- Closes the side of a pump cart's cabinet, next to a turbopump that stands outside it.
- Datum: lower edge and middle of the frame's opening, 338.4 wide and 713.6 high.
- M4 tabs, 24 × 20 mm, sit in the corners, with holes 12 mm from both edges. Their faces lie 1.2 mm behind the frame's outer face.
- The turbopump comes within 8 mm of that face.
- Its vacuum pipe enters 140 mm up and 140 to the rear. The pipe's Ø40 end flange must pass through from outside after the panel is fitted.
- Two M16 cable glands sit 85 and 230 mm up, also 140 to the rear.
- A fan stands about 20 mm behind the panel, centred 150 mm up, with an opening of Ø115. It needs air.
- Mains parts inside: no finger may enter.
- Indoor air, no load but a hand's push. 100 a year.

Pipe, cables and cooling air all pass this panel, and the turbopump leaves only 8 mm beside it. It therefore lies flush: 1.21 mm DC01 sheet fills the step in front of the tabs.

- **Pipe hole, Ø43:** it is sized for the 40 mm flange, with 1.5 mm to spare all round, not for the thinner pipe behind it.
- **Gland holes:** two of 16.2 mm, above and below the pipe.
- **Air:** 20 slots of 226 × 6 mm give 270 cm², against 104 cm² in the fan's opening, so the panel does not choke it. At 6 mm no finger enters. The slots' length leaves a 5.5 mm web to the pipe hole.
- **Edges:** 12 mm folds stiffen the sheet. They stop 28 mm from each corner, where they would otherwise strike the tabs. The flat ears take the screws in 5 mm holes.

The panel is 336.4 × 711.6 mm, with 1 mm of gap all round. It is cut by laser, folded and powder coated.

CAD program (CadQuery, mm):

```python
"""Cart left panel. The origin lies on its outer face, in the middle of the opening's width and height: x runs to the front, y up, z outward."""

import cadquery as cq

T12 = 1.21
T15 = 1.52
T30 = 3.04
T48 = 4.76
KF = {16: (30, 17.2), 25: (40, 26.2), 40: (55, 41.2)}  # ISO 2861 flanges: outside, recess
CASTOR_H = 81
UNDER = CASTOR_H + T48  # underside of the cart's frame, above the floor
PANEL_GAP, PANEL_FOLD, PANEL_EAR, PANEL_SCREW_IN = 1, 12, 28, 12
SLOT_W, SLOT_PITCH = 6, 12.7
CART_D = 440
CART_TOP = 896
DECK_RAIL_H = 57.15
DECK_H = DECK_RAIL_H + T30
DECK_Z = UNDER + DECK_H
CART_POST_W, CART_POST_D = 34.925, 50.8
CART_TOP_H = CART_POST_W + T15
CART_POST_H = CART_TOP - CART_TOP_H - DECK_Z
CART_SIDE_BAY = (CART_D - 2 * CART_POST_D, CART_POST_H)
CART_MID_Z = DECK_Z + CART_POST_H / 2
CART_VENTS, CART_VENT_L, CART_VENT_Z = 20, 226, 169
FORELINE_Y = 140
FORELINE_Z = 140


def channel(w, length):
    """Bent sheet along Y: a web with its top at z = 0, and a folded edge down each side."""
    outside = (
        cq.Workplane("XY")
        .rect(w, length)
        .extrude(-PANEL_FOLD)
        .edges("|Y and >Z")
        .fillet(2 * T12)
    )
    inside = (
        cq.Workplane("XY", origin=(0, 0, -T12))
        .rect(w - 2 * T12, length)
        .extrude(T12 - PANEL_FOLD)
        .edges("|Y and >Z")
        .fillet(T12)
    )
    return outside.cut(inside)


def cover_panel(opening):
    """A flush panel for a frame's opening: folded edges, and a flat ear with a screw hole at each corner."""
    w, h = (size - 2 * PANEL_GAP for size in opening)
    ear = PANEL_EAR - 1.5  # leaves a bend relief
    ears = cq.Workplane("XY").rarray(w - ear, h - ear, 2, 2).rect(ear, ear).extrude(-T12)
    return (
        cq.Workplane("XY")
        .rect(w - 4 * T12, h - 4 * T12)
        .extrude(-T12)
        .union(channel(w, h - 2 * PANEL_EAR))
        .union(channel(h, w - 2 * PANEL_EAR).rotate((0, 0, 0), (0, 0, 1), 90))
        .union(ears)
        .rarray(opening[0] - 2 * PANEL_SCREW_IN, opening[1] - 2 * PANEL_SCREW_IN, 2, 2)
        .circle(5 / 2)
        .cutBlind(-T12)
    )


def vent_rows(count, y0, x=0):
    return [(x, y0 + k * SLOT_PITCH) for k in range(count)]


CART_SIDE_GLANDS = [(-140, DECK_Z + z - CART_MID_Z) for z in (85, 230)]


def cart_side():
    return (
        cover_panel(CART_SIDE_BAY)
        .pushPoints(vent_rows(CART_VENTS, CART_VENT_Z - CART_MID_Z))
        .slot2D(CART_VENT_L, SLOT_W)
        .cutBlind(-T12)
    )


result = (
    cart_side()
    .pushPoints([(-FORELINE_Y, DECK_Z + FORELINE_Z - CART_MID_Z)])
    .circle((KF[25][0] + 3) / 2)
    .cutBlind(-T12)
    .pushPoints(CART_SIDE_GLANDS)
    .circle(16.2 / 2)
    .cutBlind(-T12)
)
```
